A painted control box of about 5 kg is strapped against the aluminium barrel of a lifting cylinder, and this part lies between them. The barrel is 93 across; the box's flat back is 140 x 286, and four M6 strap screws pass at 55 either side and 122 above and below its centre, beside the barrel. The pad must keep paint and barrel from rubbing as the mast shakes, stay in place without glue and not show beyond the box; 60 a year.

What lies between paint and aluminium should be smooth and softer than the aluminium, and should not soak up oil, so the pad is acetal, 8 mm thick. It is flat and can be laser cut with all its holes at once.

The body is 96 wide, just over the barrel's 93, so no part of the barrel can touch the box. The screws pass further out, at 55. There the pad widens to four ears, 132 across and 22 high, each with a 6.6 mm hole. The screws thus hold the pad in place without glue.

At 132 x 266 it stays hidden behind the box. Corner radii of 4 and 5 mm leave no notch where an ear could start to tear.

CAD program (CadQuery, mm):

```python
"""Box pad."""

import cadquery as cq

SIDES = (-1, 1)
CLEARANCE = {4: 4.5, 5: 5.5, 6: 6.6, 8: 9, 10: 11, 12: 13.5}


def four(x, y, z):
    return [(i * x, j * y, z) for i in SIDES for j in SIDES]


PAD_T, PAD_W, PAD_EAR = 8, 96, 22
BOX_SCREWS = four(55, 122, 0)

x, y, _ = BOX_SCREWS[-1]
ear, low = x + PAD_EAR / 2, y - PAD_EAR / 2

# a bar with rounded corners across each end
ears = (
    cq.Workplane("XY")
    .pushPoints([(0, -y), (0, y)])
    .rect(2 * ear, PAD_EAR)
    .extrude(PAD_T)
    .edges("|Z")
    .fillet(5)
)

# the pad between them, with its inner corners rounded
part = (
    cq.Workplane("XY")
    .rect(PAD_W, 2 * y)
    .extrude(PAD_T)
    .union(ears)
    .edges("|Z")
    .edges(
        cq.selectors.BoxSelector(
            (-PAD_W / 2 - 1, -low - 1, -1), (PAD_W / 2 + 1, low + 1, PAD_T + 1)
        )
    )
    .fillet(4)
)

result = (
    part.faces(">Z")
    .workplane(origin=(0, 0, 0))
    .pushPoints(BOX_SCREWS)
    .hole(CLEARANCE[6])
)
```
